- Job: joins a robot's elbow reducer to the lever that holds it against turning, through a bearing in the arm's head.
- Datum: the reducer's output face, on the elbow axis. Distances run from there toward the lever.
- Reducer: 136 mm output with a 60 mm recess 7 deep, twelve M10 threads on a 104 circle, and midway between two of them a 6 mm hole for a pin that is pressed into this part. An O-ring lies round the recess, in a 78.8 mm counterbore 1.6 deep.
- Bearing: 120 bore, inner ring from 10 to 35 mm. A loose ring fills 0 to 10 mm.
- A fixed ring of 148 bore surrounds the part from 38 to 47 mm.
- Lever: 146 mm recess, 4 deep, floor at 54 mm. It has M10 clearance holes in line with the reducer's, twelve M6 clearance holes on a 132 circle midway between them, and on that circle a 6 mm pin in line with an M10 hole, 15° anticlockwise from the reducer's pin as seen from the lever.
- Grease enters through the lever 30 mm off the axis and must reach the reducer without leaking.
- Torque: 1,500 N m peak, reversing. Screws are class 12.9.
- 150 a year.

Torque has to cross two flat joints, so I make the part a short, thick drum and clamp lever, shaft and reducer with the same twelve M10 screws. At 45 kN each they hold 12 × 45 × 0.15 × 0.052 = 4.2 kN m by friction, against 1.5.

It is turned from C45 bar. The 120 mm bearing seat is ground, and a 136 mm shoulder backs the inner ring. The flange is 145.9 mm across: it pilots in the lever and passes the 148 mm ring with 1 mm to spare. Twelve M6 threads in the flange hold the shaft to the lever alone, so that the two are fitted to the bearing as one unit.

A 40 mm bore carries the grease. It opens to 68 mm at the lever end, which takes in the inlet 30 mm off the axis. An O-ring recess round that opening seals the joint. A 60 mm spigot centres the reducer, whose own O-ring seals on the flat face round it.

The part in CadQuery (millimetres):

```python
"""Lever shaft. z = 0 is the reducer's output face; the lever lies toward -z, so the brief's distances are negative here."""

import math
import cadquery as cq

CLEARANCE = {3: 3.4, 4: 4.5, 5: 5.5, 6: 6.6, 8: 9, 10: 11, 12: 13.5, 16: 18}
FIT = 0.03  # off a spigot
PILOT_PLAY = 0.08
JOURNAL = 0.01  # on a ground seat that an inner ring is pressed onto (k5), or off one that it slides onto (g5)
GLAND_DEPTH = 1.6
GLAND_WIDTH = 2.4
DOWEL_LENGTH = {4: 10, 6: 14, 10: 24}

J3_OUTPUT_Y = -112
HEAD_BEARING = (120, 180, 25)
LEVER_RING = 74
HEAD_BEARING_Y = -147
SHAFT_FLANGE, SHAFT_FLANGE_Y, SHAFT_PILOT = 146, -166, 60
SHAFT_FRONT, SHAFT_SHOULDER, SHAFT_SEAT = SHAFT_FLANGE_Y - J3_OUTPUT_Y, HEAD_BEARING_Y - J3_OUTPUT_Y, (HEAD_BEARING[0] - JOURNAL) / 2
LEVER_GLAND = LEVER_RING / 2 + GLAND_WIDTH
LEVER_SHAFT = [(LEVER_GLAND, SHAFT_FRONT), (SHAFT_FLANGE / 2 - 0.6, SHAFT_FRONT), ((SHAFT_FLANGE - PILOT_PLAY) / 2, SHAFT_FRONT + 0.6), ((SHAFT_FLANGE - PILOT_PLAY) / 2, SHAFT_SHOULDER - 1), (68, SHAFT_SHOULDER - 1), (68, SHAFT_SHOULDER),
               (SHAFT_SEAT, SHAFT_SHOULDER), (SHAFT_SEAT, -1), (SHAFT_SEAT - 1, 0), ((SHAFT_PILOT - FIT) / 2, 0), ((SHAFT_PILOT - FIT) / 2, 5.5), (SHAFT_PILOT / 2 - 0.5, 6), (20.5, 6), (20, 5.5),
               (20, SHAFT_FRONT + 12), (34, SHAFT_FRONT + 12), (34, SHAFT_FRONT + GLAND_DEPTH), (LEVER_GLAND, SHAFT_FRONT + GLAND_DEPTH)]


def turned(profile):
    """A round piece about z from its corners (r, z)."""
    return cq.Workplane("XZ").polyline(profile).close().revolve(360, (0, 0, 0), (0, 1, 0))


def dowel_hole(d):
    """A reamed hole from z = 0 upward, at full diameter to depth."""
    depth = DOWEL_LENGTH[d] / 2 + 1
    return turned([(0, 0), (d / 2, 0), (d / 2, depth), (0, depth + 0.3 * d)])


# output screws pass through; the lever screws' threads run out through the flange
shaft = (
    turned(LEVER_SHAFT)
    .copyWorkplane(cq.Workplane("XY"))
    .polarArray(104 / 2, 0, 360, 12)
    .circle(CLEARANCE[10] / 2)
    .cutThruAll()
    .copyWorkplane(cq.Workplane("XY"))
    .polarArray(132 / 2, 15, 360, 12)
    .circle(6 / 2)
    .cutThruAll()
)

# dowels: one in the lever's face, one in the reducer's
lever_dowel = dowel_hole(6).translate((132 / 2, 0, SHAFT_FRONT))
output_angle = math.radians(15)
output_dowel = (
    dowel_hole(6)
    .rotate((0, 0, 0), (1, 0, 0), 180)
    .translate((104 / 2 * math.cos(output_angle), 104 / 2 * math.sin(output_angle), 0))
)

result = shaft.cut(lever_dowel).cut(output_dowel)
```
